- This is the lower half of a clamp that holds four quadcopter arms at the hub. A longer plate above the arms is the upper half.
- Eight M3 screws pass up through it at (±18.8, ±7) and (±15, ±25.6) from the hub centre, y to the nose. Their heads, 5.7 mm across, bear on its underside. The arms are already located by each other and by their own holes.
- Four M3 flight-board screws at (±15.25, ±15.25) must stay upright in it during assembly. Their press nuts have a 4.2 mm shank, 1.5 mm long, with a knurl 4.7 mm across, and a 5.6 mm body that also guides the arms.
- In a crash an arm is pushed up or down with 300 N, 82 mm outside the clamp's edge.
- It is the lowest plate and meets grass and grit.
- 2,000 a year.

Only the hub needs clamping, so the plate stops there, at about 61 x 52 mm. It is routed from 2.5 mm carbon plate, which holds the full 1.5 mm nut shank.

The arm-screw holes are 3.4 mm. The arms position themselves, and a close hole here would fight them while the screws go in. The four nut holes are 4.2 mm, so the knurls cut into the laminate and hold the board screws upright.

The outline is the same fore and aft, so the plate cannot be fitted back to front. A large window in the middle and a smaller one at each end remove material between the screws.

Only the underside has the 0.3 mm chamfer and the screw lead-ins. That face looks toward the ground and receives the screws, and all the work is done from one side. How the plate bears the 300 N case is to be tested.

CAD program (CadQuery, mm):

```python
"""Bottom plate. Lower jaw of the arm clamp, the same fore and aft. Its chamfered face looks down."""

import cadquery as cq

PLATE_T = 2.5
EDGE = 0.3  # chamfer on the outlines that wires, straps and hands pass, and lead-in of the screw holes
M3_FREE = 3.4  # where the piece finds its place before the screw is tightened
NUT_SHANK_D = 4.2
HUB_Y = 25.6
SIDE_BOLT = (18.8, 7)
CORNER_BOLT = (15, HUB_Y)
STACK = 30.5  # standard hole square of speed controllers, flight controllers and video transmitters, M3
ROOT_Y = 30.4  # front and rear edges, 4.8 beyond the centres of the corner screws
HUB_LOBE = (26.5, 13.2, 5)
HUB_WAIST = (24.9, 5.5, 25)
BOTTOM_CORNER = (17.1, ROOT_Y, 3)
BOTTOM_WINDOW = [(11, 7, 2), (7, 10.8, 2)]
BOTTOM_VENT = [(2.3, 15.3, 1.3), (4.6, 18.9, 1.3), (3.1, 21, 1.3)]


def rounded(corners):
    """A polygon with a radius of its own at each corner."""
    if sum(a[0] * b[1] - a[1] * b[0] for a, b in zip(corners, corners[1:] + corners[:1])) < 0:
        corners = corners[::-1]
    shape = cq.Sketch().polygon([corner[:2] for corner in corners + corners[:1]])
    for x, y, radius in corners:
        if radius:
            shape = shape.vertices(cq.selectors.NearestToPointSelector((x, y, 0))).fillet(radius).reset()
    return shape


def across(corners):
    """The same corners on the left side, in the reverse order."""
    return [(-x, y, *rest) for x, y, *rest in reversed(corners) if x]


def behind(corners):
    """The same corners on the other side of the x axis, in the reverse order."""
    return [(x, -y, *rest) for x, y, *rest in reversed(corners) if y]


def whole(half):
    return half + across(half)


def four(place):
    return whole([place] + behind([place]))


HUB_SIDE = [HUB_LOBE, HUB_WAIST] + behind([HUB_LOBE, HUB_WAIST])
ARM_BOLTS = four(SIDE_BOLT) + four(CORNER_BOLT)
STACK_BOLTS = four((STACK / 2, STACK / 2))

plate = (
    cq.Workplane("XY")
    .placeSketch(rounded(whole([BOTTOM_CORNER] + HUB_SIDE + behind([BOTTOM_CORNER]))))
    .extrude(PLATE_T)
    .faces(">Z")
    .edges()
    .chamfer(EDGE)
)

for half in (behind(BOTTOM_WINDOW) + BOTTOM_WINDOW, BOTTOM_VENT, behind(BOTTOM_VENT)):
    plate = plate.cut(cq.Workplane("XY").placeSketch(rounded(whole(half))).extrude(PLATE_T))

result = (
    plate.faces(">Z")
    .workplane(origin=(0, 0, PLATE_T))
    .pushPoints(ARM_BOLTS)
    .cskHole(M3_FREE, M3_FREE + 2 * EDGE, 90)
    .pushPoints(STACK_BOLTS)  # for the press nuts that hold the stack screws upright and pilot the arms
    .hole(NUT_SHANK_D)
)
```
